Behind the sloping tail panel of a robot's hull lie battery, fuses and plugs, and with the panel off the way to them must be open. We need the part that takes one panel screw near the edge.

- It sits on the inner face of a 5 mm steel side plate and against the back of the 2 mm panel, which also lies on the plate's edge.
- The panel's 5 mm hole lies 8 mm from that face. The screw is M4 x 10, driven from outside; no nut can be held behind it.
- An inverter slides through just below two facing parts, and may be lifted between them. It comes within 22 mm of the side plate.
- The panel is opened many times, outdoors, in dry weather.
- Four to a robot, 40 a year.

A bar right across the opening would be easy to fit but would block the way to the battery. A short block on each wall holds the screw just as well.

It stands out 16 mm from the side plate, which puts the thread in its middle and leaves 6 mm for the inverter to pass. Along the plate it is 25 mm long, for one good weld run on the side away from the panel, with short runs at the two ends. The panel's side is flush with the plate's edge and gets no weld, which would hold the panel off. A hard-tightened M4 screw pulls with about 4 kN, 8 mm from the plate; across the block's 8 mm thickness that puts 4 kN on the long run. With a 3 mm throat this is 4000 / (3 x 25) = 53 N/mm² of tension and as much shear, together 75, where a weld in S235 bears about 200. So the screw's pull can't tip it.

The block is 8 mm thick because the screw reaches 10 - 2 = 8 mm past the panel: the M4 thread is fully used and nothing sticks out to scratch what slides by.

S235 flat bar, 25 x 8, gives two of the three sizes as rolled. It is sawn to 16 mm, drilled and tapped through, and welded on. A bent sheet tab would need a welded nut to give the same thread.

The part in FreeCAD (millimetres):

```python
"""Panel tab. Takes a screw of the tail panel, and leaves the way behind it open to battery, fuses and plugs.

The origin is the thread's mouth, on the face against the panel. Z points out through the panel, X runs along the side plate, and either end in Y, 8 mm away, is welded to the plate.
"""

import FreeCAD as App
import Part
from FreeCAD import Vector

HULL_X = 178
SIDE_T = 5
BAY_X = HULL_X - SIDE_T
PANEL_BAR = (25, 8)
PANEL_SCREWS = (-165, -52, 52, 165)
DOWN = Vector(0, 0, -1)


def drill(piece, holes):
    """Cuts the holes into the piece: threads at their major diameter."""
    return piece.cut(Part.makeCompound(holes))


def panel_tab_holes():
    return [Part.makeCylinder(4 / 2, PANEL_BAR[1] + 1.5, Vector(0, 0, 0), DOWN)]


width = 2 * (BAY_X - PANEL_SCREWS[-1])
tab = Part.makeBox(PANEL_BAR[0], width, PANEL_BAR[1], Vector(-PANEL_BAR[0] / 2, -width / 2, -PANEL_BAR[1]))
tab = drill(tab, panel_tab_holes())

result = tab
Part.show(result)
```
